Background: a robot's upper arm holds two joint reducers on one side. This part closes the other side and supports both joints there.

Requirements, with the shoulder joint's axis as y, the arm's mid-plane at y = 0 and the elbow joint at z = 230:
- Bearings already sit in the neighbouring links, from y = −40 to −33: 50 mm bore at the shoulder, 40 mm at the elbow.
- The links' faces turn at y = −40. From 30 mm behind the elbow's axis its cover stands out to y = −58, and the forearm folds back to 160° beside the plate, out to y = −50 and further as it rolls. The plate's outline must clear both.
- The arm's joint face lies at y = −42, with M5 threads at (x, z) = (6, 140), (−10, 142), (−50, 91), (28.5, 80).
- A wiring cover sits on the plane y = −54, with four M3 screws.
- Under it, M4 threads take two cable ties at (−10, 62) and (2, 158), and the arm's earth screw at (−32, 60).
- A 3 mm pin through the plate into each link sets that joint's zero: at (0, −45) for the shoulder, and at (7.9, 188.4) for the elbow, turned to 150°.
- Wires and plugs pass along both axes, 25 mm clear at least, and to two motors between them.
- A shoulder overrun puts an estimated 5 kN on that bearing.
- It must come off for motor service.
- 1,500 a year.

Two bearings 230 mm apart decide where this plate sits. If dowels also located it, they would fight the bearings. So two journals, Ø49.96 and Ø39.96, slide into the inner rings and alone locate it. The M5 screws pass through 5.5 mm holes and only clamp.

Each journal is 7 mm long, and its shoulder stays 0.5 mm off the bearing, so the plate never preloads it. After that gap and the lead-in, 6 mm of it bears, so at 5 kN the larger one sees 5,000 / (50 × 6) = 17 MPa.

From there only friction carries the load into the arm, and bare metal faces are too weak for it. Four M5 screws of class 8.8, at about 7 kN each and a friction of 0.15, hold 4.2 kN. A crosswise 5 kN also levers against the elbow's journal, and asks 5 × 230 / 117 = 9.8 kN of the screws, whose middle lies 117 mm from the elbow. An overrun would shift the plate within its screw holes and leave both bearings strained. So a diamond-coated friction shim, 11 × 5.5 × 0.1 mm, lies between plate and arm at each screw: at a friction of 0.5 they hold 4 × 7 × 0.5 = 14 kN. The plate's joint face is milled 0.1 mm deeper for them, to y = −42.1, so the journals and the cover's plane keep their places. It stays free of paint and grease, and the arm's designer is asked to keep the arm's joint face so too. Fit new shims each time the plate comes off.

The journals are hollow, about 41 and 31 mm clear, so the wires cross both joints on their axes. A window between them leads to the motors.

It is cast in A356 as a tray with a 5 mm floor and a raised rim, milled flat for the cover. Both journals are cut in one set-up, which keeps their distance true. Two M4 jacking threads push the plate off for service.

The model, in CadQuery:

```python
"""Side plate."""

import math
import cadquery as cq

UPPER_ARM = 230
DRAFT, STOCK, LEAD = 1.5, 1.5, 0.5  # draft in degrees, machining stock on castings, lead-in chamfer
PILOT_PLAY = 0.04
FRICTION_SHIM = 0.1  # thickness; a diamond-coated shim lies between plate and arm at each M5 screw
CLEAR = {2.5: 2.9, 3: 3.4, 4: 4.5, 5: 5.5, 6: 6.6, 8: 9}


class ORIGIN:
    d, j3 = 3, 150
    at = {2: (0, -45), 3: (14, 40)}


class SHOULDER:
    half = 40


J2_BEARING = (50, 65, 7)
J3_BEARING = (40, 52, 7)


class ARM:
    gap, floor, rim, wall = 42, 47, 54, 3.5
    near = [(0, 0, 57), (226, 190, -200), (0, UPPER_ARM, 26), (-44, 168, -18), (-54, 134, 16)]
    box = [(1, 63, 10), (27, 78.5, 10), (7, 140, 10), (-54, 134, 16), (-56, 95, 10)]
    wire_window = [(15, 102, 6), (15, 115, 6), (8, 128, -7), (-6, 129, 6), (-10, 142, -7), (-24, 137, 6), (-34, 137, 6), (-34, 102, 6)]
    screws = [(6, 140), (-10, 142), (-50, 91), (28.5, 80)]
    jacks = [(-2, 142), (-28, 78)]
    near_screws = [(-50, 80), (30, 66), (9, 127), (-15, 181)]
    posts = [(-10, 62), (2, 158)]
    earth = (-32, 60)


def outline(corners, level, inset=0.0):
    """The closed wire of an outline at that y level, set in by inset."""
    corners = [(cq.Vector(u, v), r - inset) for u, v, r in corners]
    pairs = list(zip(corners, corners[1:] + corners[:1]))
    normals = [math.atan2((b - a).y, (b - a).x) - math.acos((ra - rb) / (b - a).Length) for (a, ra), (b, rb) in pairs]
    sketch = cq.Workplane("XZ", origin=(0, level, 0))
    for k, (a, ra) in enumerate(corners):
        first, last = normals[k - 1], normals[k]
        sweep = (last - first) % math.tau if ra > 0 else -((first - last) % math.tau)
        start, middle, end = [
            (a.x + ra * math.cos(t), a.y + ra * math.sin(t)) for t in (first, first + sweep / 2, last)
        ]
        sketch = sketch.lineTo(*start) if k else sketch.moveTo(*start)
        sketch = sketch.threePointArc(middle, end)
    return sketch.close().val()


def slab(corners, start, end, inset=0.0, taper=DRAFT):
    """An outline extruded along y, narrowing by taper toward its end."""
    narrowing = abs(end - start) * math.tan(math.radians(taper))
    wires = [outline(corners, start, inset), outline(corners, end, inset + narrowing)]
    return cq.Workplane(obj=cq.Solid.makeLoft(wires, True))


def bosses(points, d, start, end):
    height = abs(end - start)
    r_end = d / 2 - height * math.tan(math.radians(DRAFT))
    way = cq.Vector(0, math.copysign(1, end - start), 0)
    return cq.Workplane("XY").newObject(
        [cq.Solid.makeCone(d / 2, r_end, height, cq.Vector(x, start, z), way) for x, z in points]
    )


ARM_AXES = {2: (0, 0), 3: (0, UPPER_ARM)}
J3_ORIGIN = (
    cq.Location((0, 0, UPPER_ARM))
    * cq.Location((0, 0, 0), (0, 1, 0), ORIGIN.j3)
    * cq.Location((ORIGIN.at[3][0], 0, ORIGIN.at[3][1]))
).toTuple()[0][::2]


def side_plate_casting():
    a, top, inner = ARM, -ARM.rim - STOCK, -ARM.gap - 1
    pocket = slab(a.near, top, -a.floor - 1, inset=a.wall + 0.5).faces(">Y").edges().fillet(2)
    casting = (
        slab(a.near, inner, top)
        .cut(pocket)
        .union(bosses(a.screws + a.jacks + a.near_screws + a.posts + [a.earth], 12, -a.floor, top))
        .union(slab(a.box, inner, -a.gap + STOCK, inset=2))
    )
    for start in (inner - 14, inner + 14):
        casting = casting.cut(slab(a.wire_window, start, inner))
    for centre, (bore, _, wide) in zip(ARM_AXES.values(), (J2_BEARING, J3_BEARING)):  # hollow journals
        casting = casting.union(bosses([centre], bore + 5, inner, wide - SHOULDER.half + STOCK))
        for start in (inner - 14, inner + 14):
            casting = casting.cut(bosses([centre], bore - 8, start, inner))
    return casting


a = ARM
rim = cq.Workplane("XZ", origin=(0, -a.rim, 0))

plate = side_plate_casting()
plate = plate.cut(rim.rect(400, 800).extrude(10))
plate = plate.cut(slab(a.box, -a.gap - FRICTION_SHIM, 0, taper=0))  # the joint face, free of paint

for (x, z), (bore, _, wide) in zip(ARM_AXES.values(), (J2_BEARING, J3_BEARING)):
    r = (bore - PILOT_PLAY) / 2  # the journals slide in their bearings, and they alone locate the plate
    turning = (
        cq.Workplane("XY", origin=(x, -SHOULDER.half - 0.5, z))
        .polyline([(r, 0), (r + 6, 0), (r + 6, 12), (0, 12), (0, wide), (r - LEAD, wide), (r, wide - LEAD)])
        .close()
        .revolve(360, (0, 0, 0), (0, 1, 0))
    )
    plate = plate.cut(turning)

face = cq.Workplane("XZ", origin=(0, -a.rim, 0))
plate = (
    plate.copyWorkplane(face)
    .pushPoints(a.screws)
    .hole(CLEAR[5], a.rim - a.gap)
    .copyWorkplane(face)
    .pushPoints(a.jacks)
    .hole(4, a.rim - a.gap)  # jacking threads
    .copyWorkplane(face)
    .pushPoints([ORIGIN.at[2], J3_ORIGIN])
    .hole(ORIGIN.d, a.rim - a.gap)
    .copyWorkplane(face)
    .pushPoints(a.near_screws)
    .hole(3, 8)
    .copyWorkplane(face)
    .pushPoints(a.posts + [a.earth])
    .hole(4, 9)
)

result = plate
```
